A NEMA 23 stepper drives a slide through a coupling, and a plate must hold it in line with the slide's shaft. The motor is 56.4 mm square, weighs 1.2 kg and reacts 2.2 N m; it has a 38.1 × 1.6 mm pilot and 5.1 mm holes on a 47.14 mm square in a 5 mm flange, for M5 × 12 screws driven from the motor's side. Behind the plate stand the ends of two upright cheeks, 9 mm thick, centred 25.5 mm to either side of the shaft. Each has a 4 mm dowel at shaft height, standing out 5 mm, and M4 threads 9 mm above and below it. The shop makes 600 a year.

Alignment decides this part, so the pilot bore and both dowel holes are machined in one set-up. It is milled from 6061-T6 plate and anodised. The bore is 38.2 mm, 0.1 mm over the motor's pilot.

The plate is 60 × 60 × 9 mm. The M5 holes are tapped, because the screws come from the motor's side: 12 − 5 = 7 mm of thread engages. The M4 screws to the cheeks must lie under the motor's flange, so their heads sink into counterbores 4.5 mm deep, with another 4.5 mm of metal below them.

The dowels take the motor's torque: 2,200 N mm over 51 mm is 43 N each, and the screws only clamp.

The thin spot is the 0.85 mm of metal between each counterbore and the plate's edge. It carries no load, since the head presses on the floor below.

The part in build123d (millimetres):

```python
"""Motor plate. z = 0 takes a NEMA 23 flange; x points up, and the cheeks stand at -y and +y."""

from build123d import *

SIDES = (-1, 1)
DOWN = (Align.CENTER, Align.CENTER, Align.MAX)
CLEARANCE = {3: 3.4, 4: 4.5, 5: 5.5}
M4_BORE_D, M4_BORE_DEEP = 7.3, 4.5  # counterbore for an M4 cap head
LEAD_IN = 0.4
DOWEL_D = 4
DRIVE_L = 60
CHEEK_T = 9
CHEEK_Y = (DRIVE_L - CHEEK_T) / 2
PLATE_S, PLATE_T = 60, 9
PLATE_SCREW_Z = 9
PLATE_BORE = 38.2  # takes the NEMA 23 pilot
MOTOR_HOLES = 47.14


def facing(at, normal):
    return Plane(origin=at, z_dir=normal).location


with BuildPart() as part:
    Box(PLATE_S, PLATE_S, PLATE_T, align=DOWN)
    chamfer(part.edges().filter_by(Axis.Z), LEAD_IN)
    CounterSinkHole(PLATE_BORE / 2, PLATE_BORE / 2 + LEAD_IN, PLATE_T, 90)
    with GridLocations(MOTOR_HOLES, MOTOR_HOLES, 2, 2):
        Hole(2.5)
    with GridLocations(2 * PLATE_SCREW_Z, 2 * CHEEK_Y, 2, 2):
        CounterBoreHole(CLEARANCE[4] / 2, M4_BORE_D / 2, M4_BORE_DEEP)
    with Locations(*[facing((0, s * CHEEK_Y, -PLATE_T), (0, 0, -1)) for s in SIDES]):
        CounterSinkHole(DOWEL_D / 2, DOWEL_D / 2 + LEAD_IN, PLATE_T, 90)

result = part.part
```
